A hollow cast robot base needs its underside closed against dust and fingers. The closing piece also carries a 40 mm post that holds the cable harness.

Datum: the base's foot face, with x forward from the main axis. The piece lies in a rebate 5.5 mm deep. The rebate's edge runs in tangents round three arcs: radius 76.5 at (0, 0), and radius 16.5 at (-169, ±40). The ledge inside it is about 12 mm wide. M4 threads in the ledge lie at (49, ±49), (-45, ±64) and (-176, ±47). The post stands at (-13, 39) on an M4 screw from below.

Screw heads are 2.2 mm high and must not touch the bench. A motor ends 7 mm above the foot face. The only load is the harness. 1,200 a year; it comes off for service.

With so little load this is a flat sheet, and the room under it sets the thickness. At 2 mm it lies from 3.5 to 5.5 mm above the bench, so the 2.2 mm heads keep 1.3 mm clear. A 4 mm sheet would leave 1.5 mm and the heads would touch. The motor's end stays 1.5 mm above it.

The outline follows the rebate with 0.5 mm of play all round, which lets it drop in; the ledge behind closes that gap. Seven 4.5 mm holes take the six fixing screws and the post's screw.

DC01 steel is cheap and stiff enough to hold the post upright. Laser cutting makes outline and holes in one pass with no tool to buy. Zinc plating protects it.

The model, in CadQuery:

```python
"""Bottom plate. z = 0 is its lower face, 3.5 mm above the base's foot face; x and y are the base's."""

import math
import cadquery as cq

CLEAR = {3: 3.4, 4: 4.5, 5: 5.5, 6: 6.6}  # ISO 273 medium clearance holes


def polar(radius, angle):
    return radius * math.cos(math.radians(angle)), radius * math.sin(math.radians(angle))


BOTTOM_PLATE = [(0, 0, 76), (-169, 40, 16), (-169, -40, 16)]
SHEET_T = 2
BOTTOM_HOLES = [(x, s * y) for x, y in ((49, 49), (-45, 64), (-176, 47)) for s in (1, -1)]
CHANNEL = 51.5
CHANNEL_END = -45
CLIP_REACH = 16
CLIP = cq.Location((0, 0, 0), (0, 0, 1), math.degrees(math.atan2(CHANNEL, CHANNEL_END))) * cq.Location((38, -CLIP_REACH, 0))


def tangents(outline):
    """Start, middle and end of each arc of an outline."""
    ways = [
        math.degrees(math.atan2(y1 - y0, x1 - x0) - math.acos((r0 - r1) / math.hypot(x1 - x0, y1 - y0)))
        for (x0, y0, r0), (x1, y1, r1) in zip(outline, outline[1:] + outline[:1])
    ]
    arcs = []
    for k, (x, y, r) in enumerate(outline):
        sweep = (ways[k] - ways[k - 1]) % 360
        offsets = [polar(r, ways[k - 1] + sweep * t) for t in (0, 0.5, 1)]
        arcs.append([(x + dx, y + dy) for dx, dy in offsets])
    return arcs


arcs = tangents(BOTTOM_PLATE)
profile = cq.Workplane("XY").moveTo(*arcs[-1][2])
for start, middle, end in arcs:
    profile = profile.lineTo(*start).threePointArc(middle, end)

result = (
    profile.close()
    .extrude(SHEET_T)
    .faces(">Z")
    .workplane(origin=(0, 0, 0))
    .pushPoints(BOTTOM_HOLES + [CLIP.toTuple()[0][:2]])
    .hole(CLEAR[4])
)
```
